A climber's gloved right hand pulls on the handle of a rope clamp, and this part makes that handle comfortable and sure in rain, mud and sun from -20 to 50 °C. The handle is a curved strap of 4 mm anodised aluminium, about 20 mm wide. With the 15.5 mm lanyard hole's centre as datum, x right and y up, the strap runs through three 5 mm holes on its middle line at (41, 17), (52, 44) and (59, 72) mm. Its inner edge steps outward above the last hole, where the index finger lies. Connectors must swing freely in the lanyard hole and in a 10.5 mm hole at (12.5, -10.5). The whole handle may be 20 mm thick, and 30,000 are needed a year.

The hand needs a thick, round, non-slip body on a thin strap, and nothing that can work loose. I mould EPDM rubber directly round the frame. EPDM stands sun and water and stays flexible in the cold. The rubber flows through the three holes and ties its two faces together, so it needs no screws.

It is 13 mm thick, 4.5 mm on each face of the sheet, and reaches about 2.5 to 5 mm past the strap's edges, which pads them. The section is widest at the middle of the sheet and rounds over to both faces. That puts the mould's parting there, and both halves draw freely. The inner edge follows the strap's step for the index finger. At the bottom a toe runs along the hand opening, and two scallops stop about 1 mm outside the connector holes.

CAD program (CadQuery, mm):

```python
"""Grip.

X points right and Y up, as in the brief, but the lanyard hole's centre is at (13.8, 23.3). Z = 0 is the front face of the sheet.
"""

from math import cos, dist, radians, sin, tan
import cadquery as cq

SHEET = 4
EDGE_R, EYE_R = 0.4, 1  # all edges are rounded, most where carabiners and cord bear
BLANK = [  # x, y, corner radius; the flat sheet around the grip
    (-3.8, 16, 13), (14, 2.6, 28),
    (35, 3.2, 12), (67, 37.5, 90), (83, 88, 130),  # handle strap under the grip
    (83, 150, 10), (-3.8, 150, 10),
]
OPENING = [
    (6.8, 45, 13), (22, 32, 20), (42, 32, 11), (56.5, 70, 150), (60.5, 92, 20), (70.8, 108, 20),  # under the grip
    (70.8, 139.5, 19), (38, 139.5, 30), (12.5, 113, 42),
]
EYE, EYE_D = (13.8, 23.3), 15.5  # lanyard carabiner, EN 362
FOOT_EYE, FOOT_EYE_D = (26.3, 12.8), 10.5
EYES = [(EYE, EYE_D), (FOOT_EYE, FOOT_EYE_D)]
KEYS, KEY_D = [(72.5, 95), (65.5, 67), (54.5, 40)], 5  # the rubber keys through these
GRIP_THICK = 13
GRIP = [  # x, y of the rim, and of the flat face
    (83.5, 120.3, 80, 114), (79.5, 118.7, 78.3, 113), (75, 116.5, 75.8, 111), (70.5, 114, 73.3, 109), (68, 111.3, 71, 107), (64, 104.5, 67.3, 102),
    (60.3, 99.3, 63.5, 96.5), (56.7, 95, 60.5, 92.5), (56, 92, 60, 90), (55.3, 86, 59.5, 85), (53.5, 76, 58, 75),
    (47.3, 53, 51.5, 51.5), (41, 39, 43.7, 36.3), (34, 34.7, 34.5, 31.7), (27.5, 34.7, 27, 32.2), (21, 37.7, 19.8, 35.8),
    (15.5, 41.5, 15.3, 39), (12.3, 40.3, 13.8, 38.6), (10.5, 36, 13, 37), (12, 33, 14, 35.5), (16, 32.2, 17.3, 34.5),
    (20.7, 29, 23, 31), (22.8, 23, 25.8, 25), (24.5, 19.7, 27, 22.5), (29, 18.7, 31, 21.3), (32.5, 14.7, 35.5, 15.5),
    (32.3, 9, 35.5, 10.5), (30.7, 3.7, 34.5, 7), (32.7, 0.5, 35.5, 5.8), (37, 1.2, 37, 6.5), (42.7, 6.5, 40.5, 10.5),
    (59.3, 24.7, 55.3, 28), (72, 46, 67.3, 48.5), (80.8, 69.5, 75.5, 71), (85.5, 92.5, 80, 92.5), (86.6, 106, 81.3, 104),
    (86.7, 114, 81.5, 110), (86, 118.7, 81.3, 113),
]


def outline(corners):
    """A closed wire from x, y and the radius of each corner."""
    sketch = cq.Workplane("XY", origin=(0, 0, -SHEET))
    for i, (x, y, r) in enumerate(corners):
        corner = cq.Vector(x, y)
        back = (cq.Vector(*corners[i - 1][:2]) - corner).normalized()
        ahead = (cq.Vector(*corners[(i + 1) % len(corners)][:2]) - corner).normalized()
        half = back.getAngle(ahead) / 2
        start = corner + back * (r / tan(half))
        middle = corner + (back + ahead).normalized() * (r / sin(half) - r)
        end = corner + ahead * (r / tan(half))
        sketch = sketch.lineTo(start.x, start.y) if i else sketch.moveTo(start.x, start.y)
        sketch = sketch.threePointArc((middle.x, middle.y), (end.x, end.y))
    return sketch.close()


def make_frame():
    frame = outline(BLANK).extrude(SHEET).cut(outline(OPENING).extrude(SHEET))
    frame = frame.faces("|Z").edges().fillet(EDGE_R)
    for spot, d in EYES:
        frame = frame.cut(cq.Workplane("XY").moveTo(*spot).circle(d / 2).extrude(-SHEET))
    frame = frame.edges().filter(lambda e: e.IsClosed()).fillet(EYE_R)
    return frame.cut(cq.Workplane("XY").pushPoints(KEYS).circle(KEY_D / 2).extrude(-SHEET))


def grip_half(side):
    """The grip's outer body on one side of the sheet's middle: it rounds over from the rim to the face."""
    run = [0]
    for a, b in zip(GRIP, GRIP[1:] + GRIP[:1]):
        run.append(run[-1] + dist(a[:2], b[:2]))
    sections = []
    for angle in range(0, 91, 15):
        inward, z = 1 - cos(radians(angle)), side * GRIP_THICK / 2 * sin(radians(angle)) - SHEET / 2
        points = [cq.Vector(x + (fx - x) * inward, y + (fy - y) * inward, z) for x, y, fx, fy in GRIP]
        sections.append(cq.Wire.assembleEdges([cq.Edge.makeSpline(points, periodic=True, parameters=run)]))
    return cq.Workplane(obj=cq.Solid.makeLoft(sections))


frame = make_frame()
result = grip_half(1).union(grip_half(-1)).cut(frame)
```
